- Brings four air lines into a gripper adapter at one place; 150 a year.
- Sits in a round pocket ⌀63 x 12 deep, its outside flush.
- From the pocket's centre: M4 threads, 9 mm deep, on ⌀49 at 45°, 135° and so on. Air bores ⌀7 in the floor at (11.5, 0), (0, 11.5), (-13.5, 6) and (6, -13.5). The floor is plain, with no seal seats.
- Takes four straight G1/8 fittings with 6 mm of thread. Their union nuts are 14 mm across flats, tightened by hand; the fittings turn in by an internal hexagon.
- Up to 8 bar in any line, with no leak between lines. Coolant outside.

Four threaded ports and four face seals have to fit in a 12 mm disc. It is turned and parted from 6061-T6 bar, then drilled and tapped, and the four seats are milled.

The ports stand in a diamond at 11.5 mm radius, so neighbours are 16.26 mm apart. A 14 mm nut is 16.17 mm over its corners, so the nuts just turn past each other.

Each port has 7.5 mm of thread, a core hole 9 mm deep and a 4.5 mm bore through. Two air bores lie straight below their ports and get 12 mm O-ring seats. The other two lie beside theirs. There the seat is 16 mm wide and takes in both holes, so the 1.15 mm recess itself joins them and no slanted drilling is needed. The closest seats keep a 1.3 mm wall between them. At 8 bar all four seats together push with about 500 N, or 125 N on each M4 screw.

CAD program (CadQuery, mm):

```python
"""Air plate."""

import cadquery as cq

CLEARANCE = {2.5: 2.7, 3: 3.4, 4: 4.5, 5: 5.5, 6: 6.6, 8: 9}
G18_D = 9.728
G18_CORE = 8.8
GLAND = 1.15
GLAND_ROOM = 4
DUCT_D = 4.5
TIE_ANGLES = (45, 135, 225, 315)
AIR_D = 62
AIR_EDGE = 0.5
AIR_T = 12
AIR_SCREW_CIRCLE = 49
FITTING_R = 11.5
AIR_THREAD = 7.5
AIR_CORE = 9
PORT_RING, WIDE_RING = 8, 12  # bores of the O-rings under the air plate
WIDE_RING_AT = (3.5, -13)

FITTING_HOLES = [(FITTING_R, 0), (0, FITTING_R), (-FITTING_R, 0), (0, -FITTING_R)]
WIDE_RINGS = [WIDE_RING_AT[::-1], WIDE_RING_AT]

plate = (
    cq.Workplane("XY")
    .circle(AIR_D / 2)
    .extrude(-AIR_T)
    .edges("%CIRCLE")
    .chamfer(AIR_EDGE)
)

plate = (
    plate.polarArray(AIR_SCREW_CIRCLE / 2, TIE_ANGLES[0], 360, len(TIE_ANGLES))
    .hole(CLEARANCE[4])
    .pushPoints(FITTING_HOLES)
    .hole(G18_D, AIR_THREAD)
    .pushPoints(FITTING_HOLES)
    .hole(G18_CORE, AIR_CORE)
    .pushPoints(FITTING_HOLES)
    .hole(DUCT_D)
)

underside = cq.Workplane("XY", origin=(0, 0, -AIR_T))
port_glands = (
    underside.pushPoints(FITTING_HOLES[:2])
    .circle((PORT_RING + GLAND_ROOM) / 2)
    .extrude(GLAND)
)
wide_glands = (
    underside.pushPoints(WIDE_RINGS)
    .circle((WIDE_RING + GLAND_ROOM) / 2)
    .extrude(GLAND)
)

result = plate.cut(port_glands).cut(wide_glands)
```
